Three of these hold the fixed ring of an angle sensor in a motor's rear bracket. The fitter turns the ring a few degrees to set its angle, then locks it, so it must slide under the clamps until the screws are tight.

Heights are from the bracket's boss face. The ring's steel core is 52 mm across and its rear face stands at 2.5 mm. Only the outermost part of that face is free: coil insulation rises from it inside 47 mm diameter. The bracket has M3 threads on a 59 mm circle, 120° apart.

The load is only the screw's own pull, with some vibration. The place is dry and enclosed. Our fitter works alone and shouldn't have to line anything up. We'll use 4,500 a year.

A round clamp has no wrong way to turn, so the fitter only drops it in and drives the screw. It is turned and parted from free-cutting bar in one chucking, then zinc plated.

The head is 11 mm across and 2 mm thick. From the screw's circle it reaches in to radius 24, which puts 2 mm of rim on the core and leaves 0.5 mm to the insulation.

Below it is a 6 mm heel, 0.5 mm clear of the core's edge, so the core can still turn. The heel is 2.35 mm long in a height of 2.5 mm. It stops 0.15 mm above the boss, so the rim presses on the core first. As the screw pulls down, the clamp can tip only until the heel touches. A heel of the full height could leave the core loose.

The model, in build123d:

```python
"""Resolver clamp. A cleat whose rim bears on the resolver's core; its heel stops just short of the boss.

z = 0 is the underside of the head, which lies on the core 2.5 mm above the boss face; the heel points down.
"""

from build123d import *

CLEARANCE = {3: 3.4, 4: 4.5, 6: 6.6}
CLAMP_D = 11
CLAMP_T = 2
CLAMP_HEEL_D = 6
CLAMP_HEEL_L = 2.35
LOW = (Align.CENTER, Align.CENTER, Align.MIN)
HIGH = (Align.CENTER, Align.CENTER, Align.MAX)

with BuildPart() as clamp:
    Cylinder(CLAMP_D / 2, CLAMP_T, align=LOW)
    Cylinder(CLAMP_HEEL_D / 2, CLAMP_HEEL_L, align=HIGH)
    Cylinder(CLEARANCE[3] / 2, 4 * CLAMP_T, mode=Mode.SUBTRACT)

result = clamp.part
```
